Your part joins a mower's blade disc to its motor shaft. Datum: the shaft's shoulder, on the axis, with distances measured downward. Below the 10 mm shoulder the shaft is 8 mm across with one flat, 7 mm over the flat, and ends 12.5 mm down with an M4 thread in its tip. The plastic disc is 3 mm thick, has a 16.1 mm centre hole and three 4.4 mm holes on a 31 mm circle, and its upper face must sit 10 mm down. A fixed guard with a 25 mm hole begins 1.5 mm above the shoulder. The disc turns at 2,800 rpm either way, with 0.15 N m and 0.3 N m at peak. Should a blade be lost, the others pull sideways with about 20 N. Wet grass and sap reach everything here. The disc must run true and come off for replacement. Build rate: 20,000 a year.

At 2,800 rpm the disc's seat must run true to the bore, and steel screws will be undone in wet surroundings. That calls for a turned metal part. Aluminium 6061-T6 resists the wet and cuts quickly. Where it touches the steel of shaft and screws, though, it corrodes in the wet and can seize, so the bore must be coated with water-resistant grease at assembly, and the three threads then and at each change of disc, for which the hub stays on the shaft.

The D-shaped bore is broached with 0.04 mm of play. At 0.3 N m half the flat takes about 170 N over 33 mm², which is 5 MPa.

The hub is 13 mm long, 0.5 mm more than the shaft. A washer and an M4 screw in the shaft's tip therefore clamp the hub against the shoulder, not the washer against the shaft.

The disc sits under a 40 mm flange and is centred by a 16 mm spigot, as long as the disc is thick. The flange is 6 mm thick, so its three M4 threads have more than eight turns. Above it the neck is 22 mm across, wide enough to bear on the whole shoulder.

CAD program (build123d, mm):

```python
"""Cutter hub. z points up, and the shaft's shoulder lies at z = 76."""

import math
from build123d import *

def polar(radius, degrees):
    return radius * math.cos(math.radians(degrees)), radius * math.sin(math.radians(degrees))


def rect(x0, x1, y0, y1, radius=0):
    return [(x0, y0, radius), (x1, y0, radius), (x1, y1, radius), (x0, y1, radius)]


def outline(corners, z=0, grow=0):
    """A closed line through corners (x, y, radius), listed anticlockwise, grown outward."""
    points, stops, edges = [Vector(c[0], c[1], z) for c in corners], [], []
    for k, (corner, p) in enumerate(zip(corners, points)):
        a, b = (p - points[k - 1]).normalized(), (points[(k + 1) % len(points)] - p).normalized()
        turn, out = math.atan2(a.cross(b).Z, a.dot(b)), Vector((a + b).Y, -(a + b).X).normalized()
        p += out * (grow / math.cos(turn / 2))
        radius = max(corner[2] + (grow if turn > 0 else -grow), 0.3) if corner[2:] and corner[2] else 0
        reach, crown = radius * math.tan(abs(turn) / 2), radius / math.cos(turn / 2) - radius
        stops.append((p - a * reach, p - out * math.copysign(crown, turn), p + b * reach))
    for stop, after in zip(stops, stops[1:] + stops[:1]):
        if stop[0] != stop[2]:
            edges.append(Edge.make_three_point_arc(*stop))
        edges.append(Edge.make_line(stop[2], after[0]))
    return Wire(edges)


def slab(corners, z0, z1, grow=0):
    return Solid.extrude(Face(outline(corners, z0, grow)), (0, 0, z1 - z0))


def rod(x, y, z0, z1, d):
    return Solid.make_cylinder(d / 2, abs(z1 - z0), Plane((x, y, min(z0, z1))))


def cut(*shapes):
    add(list(shapes), mode=Mode.SUBTRACT)


CUTTER_SHAFT = 8
SHAFT_FLAT, HUB_PLAY = 7, 0.04  # thickness over the flat, play in the hub's bore
HUB_Z, HUB_FLANGE, HUB_NECK, HUB_SPIGOT = (63, 66, 72, 76), 40, 22, 16
HUB_HOLES = [polar(15.5, 30 + 120 * k) for k in range(3)]


def flat_cut(d, over_flat, z0, z1):
    """A round with one flat, toward +x."""
    return rod(0, 0, z0, z1, d) - slab(rect(over_flat - d / 2, d, -d, d), z0, z1)


foot, seat, back, top = HUB_Z
with BuildPart() as hub:
    with BuildSketch(Plane.XZ):
        Polygon((0, foot), (HUB_SPIGOT / 2 - 0.5, foot), (HUB_SPIGOT / 2, foot + 0.5), (HUB_SPIGOT / 2, seat), (HUB_FLANGE / 2, seat), (HUB_FLANGE / 2, back), (HUB_NECK / 2, back),
                (HUB_NECK / 2, top - 0.5), (HUB_NECK / 2 - 0.5, top), (0, top), align=None)
    revolve(axis=Axis.Z)
    cut(flat_cut(CUTTER_SHAFT + HUB_PLAY, SHAFT_FLAT + HUB_PLAY, foot, top), *(rod(x, y, seat, back, 4) for x, y in HUB_HOLES))

result = hub.part
```
